Two legs carry a dancing toy and swing sideways to make it sway. Measure from the hip axis: x outward, z up, y forward, in mm.

- Hip: a fixed peg, 4.6 to 4.7 across, between a shoulder and a screw's washer 4.1 apart.
- Drive: a 5 mm crank pin with 3 mm throw about a point 20 below the hip. The leg must swing from 1.5° inward to 15.8° outward.
- Body: the leg leaves through a slot 4.4 wide, which starts 13.7 below the hip and reaches from x -1.5 outward.
- Shoe: centred at x 6. Its socket is 9.6 x 4.0, with a floor at z -54; the floor is 1.5 thick with an opening of 6.4 x 4.0. The shoe goes on without tools.
- Loads: about 10 N from the pin, more near the ends of the swing; a child's pull of 67 N at the sole, 82 below the hip.
- 200,000 a year, left and right together.

The leg is a solid flat bar, 7 mm thick and alike on both faces. Turned round, it serves the other side, and one moulding covers all 200,000.

The middle of the swing lies 7.2 degrees outward, so the crank slot is set 7.2 degrees inward of the leg's upright line. It is 5.25 mm wide and leaves 0.3 mm at each end of the pin's travel.

PA6 is tough and lets two prongs spring through the shoe's floor; their barbs catch 0.5 mm on each side. At 7 mm thick they take nearly twice the push that 3.8 mm would, some 30 N in moist PA6, which a hand can give.

A child's pull sets the thickness. The body's slot of 4.4 mm would admit a bar of 3.8, but where the leg leaves the belly, 38 mm below the hip, even a solid one would see 67 x 44 / (9.4 x 3.8 x 3.8 / 6) = 130 MPa fore and aft, and moist PA6 yields at 45 MPa or so. With pockets in both faces it would reach 15 x 44 / 12.5 = 53 MPa at only 15 N, and sideways 67 x 44 / 51 = 58 MPa under the full pull. Solid and 7 mm thick, the leg sees 67 x 44 / (9.4 x 7 x 7 / 6) = 38 MPa fore and aft, and 67 x 44 / (7 x 9.4 x 9.4 / 6) = 29 MPa sideways. So thick a moulding cools slowly and may hold small voids, but they lie at mid-thickness, where bending strains it least.

The leg fits only if its neighbours grow with it. The body's designer is asked for a slot 7.6 mm wide, with all 3.2 of the growth at its front edge, and the shoe's for a socket of 9.6 x 7.2 and an opening of 6.4 x 7.2. The gear case's designer is asked for a gap of 7.3 at the hip, with a screw 8 mm long, and to set the case 3.2 further forward, as the cells leave no room behind. The crank pin keeps its length and fills the 3.8 mm of the slot next to the crank; 3.2 longer, it would bend 1.7 times as hard under the same push.

The model, in CadQuery:

```python
"""Leg."""

import math
import cadquery as cq

MODULE = 0.5
SHIFT = 0.3
CRANK_TEETH = 50
MESH_PLAY = 0.05


def centres(a, b, shift=SHIFT):
    return MODULE * ((a + b) / 2 + shift) + MESH_PLAY


AXIS_X, CRANK_Z, HIP_Z = centres(CRANK_TEETH, CRANK_TEETH, 0) / 2, 62, 82
THROW = 3
CRANK_PIN = 5
CRANK_TURN = 41
LEAD = 0.3
LEG_X, LEG_W, LEG_T, HIP_PEG = 18.5, 9.4, 7, 4.6
ANKLE_Z, ANKLE_LEDGE, PRONGS, PRONG_GAP, BARB = 28, 1.5, 6.2, 3.8, 0.6


def crank_pin(hand, radius=THROW):
    """Where a crank's pin stands, in x from the toy's middle and z from the floor: the cranks turn against each other, half a turn apart."""
    turn = math.radians(CRANK_TURN)
    return hand * AXIS_X - radius * math.cos(turn), CRANK_Z + hand * radius * math.sin(turn)


def slot_angle(hand):
    """How far outward the line from a hip to its crank pin leans."""
    x, z = crank_pin(hand)
    return math.degrees(math.atan2(hand * x - AXIS_X, HIP_Z - z))


def make_leg():
    """Flat and alike on both faces, so that it serves left and right."""
    x, ankle, reach = LEG_X - AXIS_X, ANKLE_Z - HIP_Z, HIP_Z - CRANK_Z
    inner, outer, catch = x - LEG_W / 2, x + LEG_W / 2, ankle - ANKLE_LEDGE - 0.2
    lean = slot_angle(1)
    slot = reach * math.sin(math.radians(lean)), -reach * math.cos(math.radians(lean))

    # solid: with pockets the shank would yield under a child's pull
    leg = (
        cq.Workplane("XZ")
        .circle(5)
        .extrude(LEG_T / 2, both=True)
        .moveTo(*slot)
        .slot2D(2 * THROW + CRANK_PIN + 5.8, CRANK_PIN + 5.8, lean + 90)
        .extrude(LEG_T / 2, both=True)
        .polyline([(-4.6, 0), (-6.5, -24), (inner, -33), (inner, ankle), (outer, ankle), (outer, -27), (4.6, 0)])
        .close()
        .extrude(LEG_T / 2, both=True)
    )
    for s in (1, -1):  # two prongs that snap under the shoe's ledge
        prong = [(PRONG_GAP / 2, ankle + 1), (PRONGS / 2, ankle + 1), (PRONGS / 2, catch), (PRONGS / 2 + BARB, catch), (PRONGS / 2 + BARB, catch - 0.5), (PRONGS / 2 - 0.3, catch - 2.8), (PRONG_GAP / 2, catch - 2.8)]
        leg = leg.polyline([(x + s * u, v) for u, v in prong]).close().extrude(LEG_T / 2, both=True)

    return (
        leg.moveTo(x, ankle + 2)
        .slot2D(12, PRONG_GAP, 90)
        .extrude(LEG_T, both=True, combine="cut")
        .moveTo(0, 0)
        .circle(HIP_PEG / 2 + 0.15)
        .extrude(LEG_T, both=True, combine="cut")
        .moveTo(*slot)
        .slot2D(2 * THROW + 0.4 + CRANK_PIN + 0.25, CRANK_PIN + 0.25, lean + 90)
        .extrude(LEG_T, both=True, combine="cut")
        # lead-ins at 45 degrees to the hip's hole
        .edges("%CIRCLE")
        .edges(cq.selectors.BoxSelector((-3, -LEG_T, -3), (3, LEG_T, 3), boundingbox=True))
        .chamfer(LEAD)
    )


result = make_leg()
```
